- A fingertip presses this piece to change the lamp colour of a small quadcopter.
- Heights are from the ground, on the switch's axis.
- Below: a tactile switch, its 1.5 mm plunger topping out at z 21.9. It travels 0.25 mm at 1.6 N and returns by itself.
- Above: a cover with a 3.3 mm hole. Its underside is at z 23.2 round the hole, its outer face at z 24.5.
- The piece must not fall out when the aircraft is upside down, nor hold the switch down through tolerances.
- It should be easy to find against a white cover.
- It goes in from below before the switch does.
- 20,000 a year.

The button only passes 1.6 N from finger to plunger, so a plain round moulding will do, in black polycarbonate to stand out from the white cover.

The stem is 3 mm across, with 0.15 mm play all round in the hole. It is 3.3 mm high from the plunger and stands 0.7 mm proud, so 0.45 mm is still above the cover when the switch closes.

A 4.4 mm collar at the foot keeps it captive, overlapping the hole's edge by 0.55 mm. The collar is 1 mm thick and ends at z 22.9. The 0.3 mm left under the cover takes up the tolerances of cover, button and switch, so the switch is not held down. The top edge has a 0.3 mm radius for the finger. Everything is turned about one axis, so it goes in at any angle.

CAD program (CadQuery, mm):

```python
"""Button. Its foot, which rests on the plunger, is at z = 0 here: 21.9 above the ground."""

import cadquery as cq

TOP = 24.5
BUTTON_D = 3
BUTTON_PROUD = 0.7
COLLAR_D = 4.4
COLLAR_T = 1
SWITCH_H = 1.6
THIN_BOARD = 0.8
LIGHT_Z = 19.5

r, high = BUTTON_D / 2, TOP + BUTTON_PROUD - (LIGHT_Z + THIN_BOARD + SWITCH_H)

result = (
    cq.Workplane("XZ")
    .polyline([(0, 0), (COLLAR_D / 2, 0), (COLLAR_D / 2 - 0.03, COLLAR_T), (r + 0.03, COLLAR_T), (r, high), (0, high)])  # half section: collar at the foot, stem above
    .close()
    .revolve(360, (0, 0, 0), (0, 1, 0))
    .faces(">Z")
    .edges()
    .fillet(0.3)
)
```
